Crews knock a drone's arm ends about and set the 69 kg aircraft down on them, so the motor end needs a cushion; 1,500 a year, wet, -30 to 50 °C. Measured from the motor's axis and the ground face, a mount 56 mm wide lies at heights 46 to 66, with M3 threads in its sides at x -35, height 63, and the motor's base has a rim facing down at 76, out to a radius of 56. A lamp plate 53.6 mm wide stands at x 42 to 45, from height 6.5 to 65, with a lens in front, air must rise from below to vents at radii up to 54, and the controller's lugs begin at x -89. Above the mount stand the motor's foot, 55 mm wide, and from x -62 back the controller, 56 mm wide.

EPP bead foam is light, springs back after a knock and takes up little water. Beads steamed in a closed mould give the whole shape in one piece, with slides for the lamp's window and the screw slots.

The body is about 160 mm long, 144 wide and 76 high, and slides on from the front. Its top bears on the rim of the motor's base, so a landing goes into the base and not into the screws. The vents leave a ring only 2 mm wide there, from 54 to 56 mm radius, and the cradle and the screw slots interrupt it, so the contact is about 560 mm². A quarter of the aircraft's weight, 170 N, presses on it with 0.3 MPa. EPP of 30 g/l yields at about half of that, so the bumper needs about 100 g/l, and a drop test must show that a hard landing leaves no lasting dent. A cradle 54.2 mm wide at its floor opens by 1° a side and fits closely on the mount. A shaft through the sole, 56 x 62 mm at the bottom, feeds air to the vents.

The tail ends at x -86, 3 mm short of the controller's lugs. At each side screw the foam is 7 mm thick, with a 4.5 mm hole for a metal spacer that takes the clamping force.

CAD program (CadQuery, mm):

```python
"""Bumper."""

import math
import cadquery as cq

DECK_Z = 66
SPACER = (3.2, 4.5, 7)  # M3 spacer: it takes a screw's force through foam or plastic
MOUNT_R = 28
BUMPER_SCREW = (-35, 63)
FOOT_H = 10
DRAFT = 1
BUMPER_ROWS = (
    (0, 56, 50, -26, 30, 2.6),
    (12, 62, 56, -25, 33.5, 2.6),
    (28, 67.5, 63, -22, 38, 2.55),
    (46, 71.5, 68.5, -20, 41.3, 2.5),
    (63, 74, 72, -18, 43, 2.45),
)
BUMPER_CROWN = (DECK_Z + FOOT_H, 63, 67, -18, 41.5, 2.1)  # it lies against the rim of the motor's base, which takes a landing
BUMPER_TAIL = ((-45, 0), (-84, 43), (-86, 63), (-85, BUMPER_CROWN[0]))
BUMPER_NOTCH = ((-25, 0), (-24.5, 10), (17, 10), (27, 0))
CRADLE_FLOOR, CRADLE_W, CRADLE_CORNER, CRADLE_FRONT = 6, 54.2, 15, 50.5
PLENUM_X, PLENUM_LOW, PLENUM_HIGH = 4, (56, 62, 8), (62, 92, 22)
DISH_R, DISH_FLOOR = 52, 70
SLOT_W, SLOT_FLOOR = 7.6, MOUNT_R + SPACER[2]
BUMPER_EDGE = 3
LAMP_Z = 29
LENS_OUTLINE = ((17.5, 20), (21.5, 2), (19, -13.5), (0, -21.5))
LENS_CORNERS = (6, 20, 10, 20)


def rounded_rect(width, height, radius):
    return cq.Sketch().rect(width, height).vertices().fillet(radius)


def shield(grow=0):
    """The outline of the lens."""
    points = [*LENS_OUTLINE, *((-x, y) for x, y in LENS_OUTLINE[-2::-1])]
    outline = cq.Wire.makePolygon([cq.Vector(x, y, 0) for x, y in points[::-1]], close=True)
    for (x, y), radius in zip(LENS_OUTLINE, LENS_CORNERS):
        corners = [v for v in outline.Vertices() if abs(abs(v.X) - x) + abs(v.Y - y) < 0.01]
        outline = outline.fillet2D(radius, corners)
    if grow:
        outline = outline.offset2D(grow)[0]
    return cq.Sketch().face(outline)


def bumper_section(z, nose, half, crease, tail, fullness):
    """Round in front, with two flat flanks that close in toward the controller."""
    rear = BUMPER_TAIL[2][0] - 4
    turns = [k * math.pi / 12 for k in range(1, 7)]
    side = [(nose * max(math.cos(t), 0) ** (2 / fullness) * (k < 5), half * math.sin(t) ** (2 / fullness)) for k, t in enumerate(turns)]
    side.append((crease, half - 1.5))
    points = [cq.Vector(x, y, z) for x, y in (*((x, -y) for x, y in side[::-1]), (nose, 0), *side)]
    back = [points[-1], cq.Vector(rear, tail - 1.5, z), cq.Vector(rear, 1.5 - tail, z), points[0]]
    return cq.Wire.assembleEdges([cq.Edge.makeSpline(points), *(cq.Edge.makeLine(a, b) for a, b in zip(back, back[1:]))])


def bumper_skin():
    body = cq.Solid.makeLoft([bumper_section(*row) for row in BUMPER_ROWS])
    crown = cq.Solid.makeLoft([bumper_section(*row) for row in (BUMPER_ROWS[-1], BUMPER_CROWN)])
    skin = cq.Workplane(obj=body).union(cq.Workplane(obj=crown))
    for z, radius, shortest in ((BUMPER_ROWS[-1][0], 2 * BUMPER_EDGE, 100), (BUMPER_CROWN[0], BUMPER_EDGE, 0), (0, BUMPER_EDGE, 0)):
        skin = (
            skin.edges()
            .filter(lambda e: e.Length() > shortest and all(abs(e.positionAt(t).z - z) < 0.5 for t in (0.2, 0.5, 0.8)))
            .fillet(radius)
        )
    tail = (
        cq.Workplane("XZ")
        .polyline([(-200, 0), *BUMPER_TAIL, (-200, BUMPER_CROWN[0])])
        .close()
        .extrude(100, both=True)
    )
    notch = (
        cq.Workplane("XZ")
        .polyline([(BUMPER_NOTCH[0][0] - 0.5, -10), (BUMPER_NOTCH[3][0] + 10, -10), BUMPER_NOTCH[2], BUMPER_NOTCH[1]])
        .close()
        .extrude(100, both=True)
        .edges("|Y")
        .fillet(BUMPER_EDGE)
    )
    return skin.cut(tail).cut(notch)


def bumper_room():
    """The cradle for the mount, the plenum through which the motor draws its air, and the dish under the motor."""
    top = BUMPER_CROWN[0] + 1
    spread = (top - CRADLE_FLOOR) * math.tan(math.radians(DRAFT))
    cradle = (
        cq.Workplane("YZ", origin=(CRADLE_FRONT + 2, 0, 0))
        .polyline([(side * (CRADLE_W / 2 + grow), z) for side, grow, z in ((1, 0, CRADLE_FLOOR), (1, spread, top), (-1, spread, top), (-1, 0, CRADLE_FLOOR))])
        .close()
        .extrude(-170)
        .edges("|X and <Z")
        .fillet(CRADLE_CORNER)
    )
    front = (
        cq.Workplane("XZ")
        .polyline([(-200, CRADLE_FLOOR - 1), (-200, top + 1)])
        .lineTo(CRADLE_FRONT + spread + math.tan(math.radians(DRAFT)), top + 1)
        .lineTo(CRADLE_FRONT - math.tan(math.radians(DRAFT)), CRADLE_FLOOR - 1)
        .close()
        .extrude(100, both=True)
    )
    plenum = (
        cq.Workplane("XY", origin=(PLENUM_X, 0, -1))
        .placeSketch(
            rounded_rect(*PLENUM_LOW),
            rounded_rect(*PLENUM_HIGH).moved(cq.Location(cq.Vector(0, 0, top + 1))),
        )
        .loft()
    )
    dish = cq.Solid.makeCone(DISH_R - 1, DISH_R, top - DISH_FLOOR, cq.Vector(0, 0, DISH_FLOOR))
    return cradle.intersect(front).union(plenum).union(cq.Workplane(obj=dish))


def bumper_window():
    return (
        cq.Workplane("YZ", origin=(CRADLE_FRONT - 2, 0, LAMP_Z))
        .placeSketch(shield(0.1))
        .extrude(70, taper=-0.6)
    )


def bumper_slot(side):
    """The slot for a screw, open at the top."""
    x, z = BUMPER_SCREW
    plane = cq.Plane(origin=(x, side * SLOT_FLOOR, z), xDir=(0, 0, 1), normal=(0, side, 0))
    spacer = cq.Workplane(plane).circle(SPACER[1] / 2).extrude(-(SPACER[2] + 1))
    return (
        cq.Workplane(plane)
        .center(10, 0)
        .slot2D(20 + SLOT_W, SLOT_W)
        .extrude(80, taper=-0.6)
        .union(spacer)
    )


bumper = bumper_skin()
for cut in (bumper_room(), bumper_window(), bumper_slot(1), bumper_slot(-1)):
    bumper = bumper.cut(cut)

result = bumper
```
